The main frame of a felling head holds two gripping arms and takes the stem against its front. From the tilt axis (x away from the tree, y across, z up), the arms turn on upright pins: 40 mm at (-276, -195) and 50 mm at (-216, 188). Each arm with its shims is 233.5 mm high, centred at z = 73. A cylinder inside, between the arms, loads the 50 mm pin with 70.7 kN; the tree adds 5 kN downward at the front. A plate on one end of each pin keeps it in and from turning, with an M8 screw into the frame: at (-240, -195) in the top for the 40 mm pin, and at (-190.5, 162.5) in the bottom for the 50 mm pin. Hinge plates are welded to the back, and a tank below at z = -54. Above, a bracket's underside passes (-156, 210) and falls 40° toward the back, with an 8 mm buffer between. Two hoses with 19 mm hexagons enter from behind at y = -40, z = 80. Build 100 a year for mud and branches.

A top, a back and a bottom are needed round the arms. One 10 mm plate of S355, laser-cut and folded four times, gives all three without a weld at the corners. Its inside radii are 15 mm.

The flanges stand 234 mm apart inside, 0.5 mm more than arms and shims. Each takes half the cylinder's force: 35.3 kN on 50 × 10 mm is 71 MPa. The pivot holes are cut 8 mm small, then drilled and reamed through both flanges after welding.

The upper back slopes at 40° to lie parallel to the bracket, and has two M6 threads for the buffer. The plate is about 500 mm wide at the pins but only 300 mm at the back, where nothing needs the width.

Both front edges have a shallow notch, 272 mm wide and up to 25 mm deep, cut into teeth. It centres the stem and bites through bark. A 72 × 34 mm window in the back passes the hose fittings and a rubber edge guard.

The part in FreeCAD (millimetres):

```python
"""Frame shell. One plate, folded round the grip cylinder; its z is the product's -y."""

import math
import FreeCAD as App
import Part
from FreeCAD import Vector


def polar(radius, angle, centre=(0, 0)):
    return centre[0] + radius * math.cos(math.radians(angle)), centre[1] + radius * math.sin(math.radians(angle))


def heading(start, end):
    return math.degrees(math.atan2(end[1] - start[1], end[0] - start[0]))


FLAG_REACH = 36
TILT_X = 158
SLOPE = 40
SHELL_T, SHELL_R, SHELL_TOP, SHELL_BOTTOM, SHELL_BACK, SHELL_FRONT, SHELL_KNEE = 10, 15, 200, -54, -76, -316, -156


def on_slope(x):
    """A point on the frame's sloping shoulder, which the bracket's belly follows."""
    return x, SHELL_TOP - (x - SHELL_KNEE) * math.tan(math.radians(SLOPE))


SHELL_PATH = [(SHELL_FRONT, SHELL_BOTTOM), (-170, SHELL_BOTTOM), (SHELL_BACK, 27), on_slope(SHELL_BACK), (SHELL_KNEE, SHELL_TOP), (SHELL_FRONT, SHELL_TOP)]
SHELL_ENDS, SHELL_WAIST = {1: (247, 196, 196), -1: (252, 228, 204)}, 150  # near and far: the flanges' end, the lower and the upper shoulder
SHELL_TEETH = [(0, 136), (14, 84), (14, 60), (21, 50), (15, 40), (23, 30), (17, 20), (25, 10), (18, 0)]  # behind the front edge, and y
HOSE_WINDOW_Y, HOSE_WINDOW = -40, (72, 34)
PAD_AT = 47
PAD_SCREWS = (-70, 70)
INNER_PIVOT = (-118, -195)
OUTER_PIVOT = (-58, 188)
PIVOT_D = 40
OUTER_PIVOT_D = 50
KEEPER_ANGLE = -45


def outline(corners):
    """A polygon; a third number rounds that corner."""
    points = [Vector(corner[0], corner[1], 0) for corner in corners]
    starts, arcs, ends = [], [], []
    for i, corner in enumerate(corners):
        point = points[i]
        start, arc, end = point, None, point
        if len(corner) == 3:
            radius = corner[2]
            u = (points[i - 1] - point).normalize()
            v = (points[(i + 1) % len(points)] - point).normalize()
            angle = u.getAngle(v) / 2
            start = point + u * (radius / math.tan(angle))
            end = point + v * (radius / math.tan(angle))
            middle = point + (u + v).normalize() * (radius / math.sin(angle) - radius)
            arc = Part.Arc(start, middle, end).toShape()
        starts.append(start)
        arcs.append(arc)
        ends.append(end)
    edges = []
    for i, arc in enumerate(arcs):
        if arc:
            edges.append(arc)
        edges.append(Part.LineSegment(ends[i], starts[(i + 1) % len(starts)]).toShape())
    return Part.Face(Part.Wire(edges))


def discs(centres, d):
    return [Part.Face(Part.Wire(Part.Circle(Vector(x, y, 0), Vector(0, 0, 1), d / 2).toShape())) for x, y in centres]


def slot(x, y, length, width):
    """A round-ended slot along y."""
    r, a = width / 2, (length - width) / 2
    return Part.Face(Part.Wire([
        Part.LineSegment(Vector(x + r, y - a, 0), Vector(x + r, y + a, 0)).toShape(),
        Part.Arc(Vector(x + r, y + a, 0), Vector(x, y + a + r, 0), Vector(x - r, y + a, 0)).toShape(),
        Part.LineSegment(Vector(x - r, y + a, 0), Vector(x - r, y - a, 0)).toShape(),
        Part.Arc(Vector(x - r, y - a, 0), Vector(x, y - a - r, 0), Vector(x + r, y - a, 0)).toShape(),
    ]))


def fold_section(path, t, r):
    """The section of a folded plate: the metal lies left of the path, r is the inside radius."""
    ways = [heading(a, b) for a, b in zip(path, path[1:])]
    face, back = [path[0]], [polar(t, ways[0] + 90, path[0])]
    for corner, before, after in zip(path[1:], ways, ways[1:]):
        turn = (after - before + 180) % 360 - 180
        face.append((*corner, r + t * (turn > 0)))
        back.append((*polar(t / math.cos(math.radians(turn / 2)), before + 90 + turn / 2, corner), r + t * (turn < 0)))
    return outline([*face, path[-1], polar(t, ways[-1] + 90, path[-1]), *back[::-1]])


UPRIGHT = App.Rotation(Vector(1, 0, 0), 90)


def leg(path, k):
    """The face of a folded plate's leg: x along the path, y along the bends, z away from the metal."""
    way = heading(path[k], path[k + 1])
    return App.Placement(Vector(path[k][0], path[k][1], 0), App.Rotation(Vector(0, 0, 1), way) * UPRIGHT)


def punch(shape, faces, place, depth):
    """Cut the faces, drawn on the given plane, down into the shape."""
    for face in faces:
        shape = shape.cut(face.extrude(Vector(0, 0, -depth)).transformed(place.toMatrix()))
    return shape.removeSplitter()


land, half = 15, SHELL_ENDS[-1][0] + 1
notch = [(SHELL_FRONT + x, y) for x, y in [(-1, SHELL_TEETH[0][1]), *SHELL_TEETH]]

piece = fold_section(SHELL_PATH, SHELL_T, SHELL_R).extrude(Vector(0, 0, 2 * half)).translated(Vector(0, 0, -half))

for k in range(5):
    length = math.dist(SHELL_PATH[k], SHELL_PATH[k + 1])
    faces = []
    for side, (end, *shoulders) in SHELL_ENDS.items():
        shoulder, corner = shoulders[k > 2], 72 if side > 0 else 36
        edge = [[(0, end - 24), (22, end), (length - corner, end), (length - land, shoulder), (length, shoulder)],
                [(0, shoulder), (land, shoulder), (60 if k == 1 else length - land, SHELL_WAIST), (length, SHELL_WAIST)],
                [(0, SHELL_WAIST), (length, SHELL_WAIST)]][min(k, 4 - k)]
        faces.append(outline([(length - s if k > 2 else s, side * w) for s, w in [*edge, (length, half + 1), (0, half + 1)]]))
    piece = punch(piece, faces, leg(SHELL_PATH, k), SHELL_T + 6)

faces = [outline([*notch, *[(x, -y) for x, y in notch[-2::-1]]])]
for (x, y), d in ((INNER_PIVOT, PIVOT_D), (OUTER_PIVOT, OUTER_PIVOT_D)):
    faces += discs([(x - TILT_X, -y)], d)
piece = punch(piece, faces, App.Placement(Vector(0, -SHELL_TOP, 0), UPRIGHT), 2 * SHELL_TOP)

window = slot(math.dist(*SHELL_PATH[2:4]) / 2, -HOSE_WINDOW_Y, *HOSE_WINDOW)
piece = punch(piece, [window], leg(SHELL_PATH, 2), SHELL_T)

pad_holes = discs([(math.dist(*SHELL_PATH[3:5]) - PAD_AT, y) for y in PAD_SCREWS], 6)
piece = punch(piece, pad_holes, leg(SHELL_PATH, 3), SHELL_T)

x, y = polar(FLAG_REACH, KEEPER_ANGLE, OUTER_PIVOT)
piece = punch(piece, discs([(x - TILT_X - SHELL_FRONT, -y)], 8), leg(SHELL_PATH, 0), SHELL_T)
piece = punch(piece, discs([(SHELL_KNEE + TILT_X - INNER_PIVOT[0] - FLAG_REACH, -INNER_PIVOT[1])], 8), leg(SHELL_PATH, 4), SHELL_T)

result = piece
Part.show(result)
```
